This tube is the inner half of a folding drone arm and carries the arm, and on two sides a landing leg, from the central frame. Distances run outwards from the machine's centre. Two clamping seats, 10 mm long with 38.2 mm bores, are centred at 95 and 140 mm; an M4 screw from above fixes the tube's rotation at 95 mm. A leg mount with a 38.3 mm bore is bonded on at 162 mm, with an M4 screw from each side. A hinge sleeve of 38.3 mm bore covers 278 to 318 mm and takes a 4 mm rivet above and below at 295 mm. A rotor lifts 125 N at 650 mm, and a hard landing pushes up 1.6 kN at 380 mm. A finished cable, whose plug needs a 19 mm passage, runs inside. Four hundred a year, outdoors.

Landing decides this tube, not flight. Beside the outer seat, at 145 mm, the landing moment is 1.6 kN × 235 mm, about 380 N m. The rotor gives only 125 N × 505 mm = 63 N m.

A 38 × 1.5 mm tube has a section modulus of 1,510 mm³, so landing stress is about 250 MPa. 6061 yields near 275 MPa, which is too close; 7075-T6 yields near 500 MPa. The 35 mm inside passes the cable and its plug easily.

The tube is sawn to run from 88 to 318 mm, drilled in a jig and anodised. All holes are 4.1 mm. The rotation screw's hole is in the top wall only, at the inner seat, where the bending moment has died away. The leg mount's holes are in the sides, on the neutral axis of upright bending. The rivet holes are top and bottom, inside the hinge sleeve. All four tubes get the leg holes, so there is one part to stock.

The part in OpenSCAD (millimetres):

```openscad
// Root tube.

$fn = 96;

RIVET_HOLE = 4.1;
ARM_D = 38;
SEAT_RADII = [95, 140];
ARM_WALL = 1.5;
ROOT_START = 88;
HINGE_R = 325;
FORK_FLANGE = 7;
FORK_RIVET = -30;
LEG_X = 162;
TO_X = [0, 90, 0];
TO_Y = [-90, 0, 0];
eps = 0.01;

// A cylinder along Z.
module rod(diameter, start, end) {
    translate([0, 0, min(start, end)])
        cylinder(d = diameter, h = abs(end - start));
}

module tube(diameter, wall, start, end) {
    difference() {
        rod(diameter, start, end);
        rod(diameter - 2 * wall, start - eps, end + eps);
    }
}

difference() {
    rotate(TO_X)
        tube(ARM_D, ARM_WALL, ROOT_START, HINGE_R - FORK_FLANGE);

    // clocking screw, where the tube is not bent
    translate([SEAT_RADII[0], 0, 0])
        rod(RIVET_HOLE, 0, ARM_D);

    // leg mount screws
    translate([LEG_X, 0, 0])
        rotate(TO_Y)
            rod(RIVET_HOLE, -ARM_D, ARM_D);

    translate([HINGE_R + FORK_RIVET, 0, 0])
        rod(RIVET_HOLE, -ARM_D, ARM_D);
}
```
